A trumpet's valve casings are open at the bottom so that they can be honed and cleaned. Each needs a closure that the player removes by hand.

- The casing ends in a 19 × 0.5 mm external thread, 5.2 mm long including its relief, below a shoulder 20 mm across.
- The piston above is 17 mm across and moves 15.5 mm in as little as 30 ms. Air below it must not slow it, and water must run out.
- At its lowest, the piston stops 4.5 mm above the shoulder.
- Neighbouring valves stand 25.5 mm apart, and fingers must still get a grip.
- It is in sight and meets sweat and wet breath.

Yearly need: 4,500.

The cap is turned from C360 brass bar in one chucking direction after the other, then tumbled and lacquered.

Its threaded socket is 5.5 mm deep, 0.3 mm more than the casing's end. The cap therefore tightens with its mouth on the shoulder, not with its floor on the thread's end. A relief 1.5 mm wide at the floor lets the threading tool run out.

The skirt is 22 mm across, which leaves a 1.5 mm wall. A grip rim of 23.4 mm, for knurling, stands out below it and still leaves 2.1 mm to the next cap.

A 4 mm hole in the floor drains water and lets the valve breathe. The piston has 18 times the hole's area, so at 0.52 m/s the air leaves at about 9 m/s. That holds the piston back by only a few hundredths of a newton.

CAD program (FreeCAD, mm):

```python
"""Bottom cap. Heights are above its underside; the casing's shoulder rests on its mouth, at BOTTOM_SEAT."""

import FreeCAD as App
import Part
from FreeCAD import Vector

CASING_D = 20
BOTTOM_THREAD = 19
CAP_DEPTH = 5.5
RELIEF_W = 1.5
BOTTOM_SEAT = 9
BOTTOM_FLOOR = BOTTOM_SEAT - CAP_DEPTH
BOTTOM_RIM_D = 23.4
RIM_H = 1.6
DRAIN_D = 4
BOTTOM_RIM_Z = BOTTOM_FLOOR - 1


def cap_socket(thread, floor):
    """A cap's threaded bore and its relief, from the floor toward the mouth."""
    r = thread / 2
    bore = Part.makeCylinder(r, CAP_DEPTH, Vector(0, 0, floor))
    relief = Part.makeCylinder(r + 0.1, RELIEF_W, Vector(0, 0, floor))
    return bore.fuse(relief).removeSplitter()


skirt, rim, mouth, z = CASING_D / 2 + 1, BOTTOM_RIM_D / 2, BOTTOM_SEAT, BOTTOM_RIM_Z
start, end = Vector(4, 0, 0), Vector(rim - 2, 0, z)
chord = end - start
middle = (start + end) * 0.5 + Vector(-chord.z, 0, chord.x) * (0.2 / chord.Length)
underside = Part.Arc(start, middle, end).toShape()
outline = Part.makePolygon([
    end,
    Vector(rim - 0.3, 0, z),
    Vector(rim, 0, z + 0.3),
    Vector(rim, 0, z + RIM_H - 0.3),
    Vector(rim - 0.3, 0, z + RIM_H),
    Vector(skirt, 0, z + RIM_H + 0.3),
    Vector(skirt, 0, mouth - 0.3),
    Vector(skirt - 0.3, 0, mouth),
    Vector(0, 0, mouth),
    Vector(0, 0, 0),
    start,
])
profile = Part.Face(Part.Wire([underside] + outline.Edges))
cap = profile.revolve(Vector(0, 0, 0), Vector(0, 0, 1), 360)
cap = cap.cut(cap_socket(BOTTOM_THREAD, BOTTOM_FLOOR))
cap = cap.cut(Part.makeCylinder(DRAIN_D / 2, 2 * BOTTOM_SEAT, Vector(0, 0, -BOTTOM_SEAT)))

result = cap
Part.show(result)
```
